A palletizing robot's controller needs an independent signal when the arm passes certain waist angles. An inductive sensor turns with the head and looks down at a dog on the fixed base.

Radii are from the waist axis, heights from the top of the rail that carries the dog:
- Rail: radius 314 to 358 mm. Under it are two M8 threads at radius 326 mm, 2.5° either side of the dog's middle.
- Sensor: 18 mm face, centred on radius 380 mm, 12 mm up. Its range is 8 mm, and it wants a target at least 24 mm square.
- The turning head's foot reaches out to radius 297 mm.

The sensor passes at up to 140°/s. Dust and spilled product settle here. Two per robot, 600 a year.

The sensor looks down outside the rail, so the dog is a flat tongue that overhangs the rail by 42 mm, to radius 400 mm. That covers the 24 mm target with 8 mm beyond it.

An inductive sensor needs metal, and sees steel at its full range. The dog is laser-cut from 8 mm S235 and zinc-plated against spills. Its thickness sets the gap: 12 − 8 = 4 mm, half the sensor's range.

The root is 56 mm wide, enough for two 9 mm holes 28 mm apart. From the rail's edge it tapers to 28 mm at the tip, and is still about 41 mm wide under the sensor's centre. At 140°/s that point moves at 0.93 m/s, so the signal lasts about 44 ms. The corners are rounded, as the dog sticks out where hands reach.

CAD program (CadQuery, mm):

```python
"""Zone dog."""

import math
import cadquery as cq

CLEAR = {3: 3.4, 4: 4.5, 5: 5.5, 6: 6.6, 8: 9, 10: 11, 12: 13.5, 16: 17.5, 20: 22}
RAIL_R = (314, 358)
DOG_R = 400
DOG_HALF = 24
DOG_T = 8
DOG_SCREWS = {"size": 8, "pcd": 652, "angles": (-2.5, 2.5)}  # cap screws on a circle


def polar(radius, angle, centre=(0, 0)):
    return centre[0] + radius * math.cos(math.radians(angle)), centre[1] + radius * math.sin(math.radians(angle))


result = (
    cq.Workplane("XY")
    .polyline([
        (RAIL_R[0] - 2, -DOG_HALF - 4),
        (RAIL_R[1], -DOG_HALF - 4),
        (DOG_R, -14),
        (DOG_R, 14),
        (RAIL_R[1], DOG_HALF + 4),
        (RAIL_R[0] - 2, DOG_HALF + 4),
    ])
    .close()
    .extrude(DOG_T)
    .edges("|Z").filter(lambda e: abs(e.Center().x - RAIL_R[1]) < 0.01).fillet(10)
    .edges("|Z").filter(lambda e: abs(e.Center().x - (RAIL_R[0] - 2)) < 0.01).fillet(3)
    .edges("|Z").filter(lambda e: abs(e.Center().x - DOG_R) < 0.01).fillet(8)
    .faces(">Z").workplane(origin=(0, 0, DOG_T))
    .pushPoints([polar(DOG_SCREWS["pcd"] / 2, a) for a in DOG_SCREWS["angles"]])
    .hole(CLEAR[DOG_SCREWS["size"]])
)
```
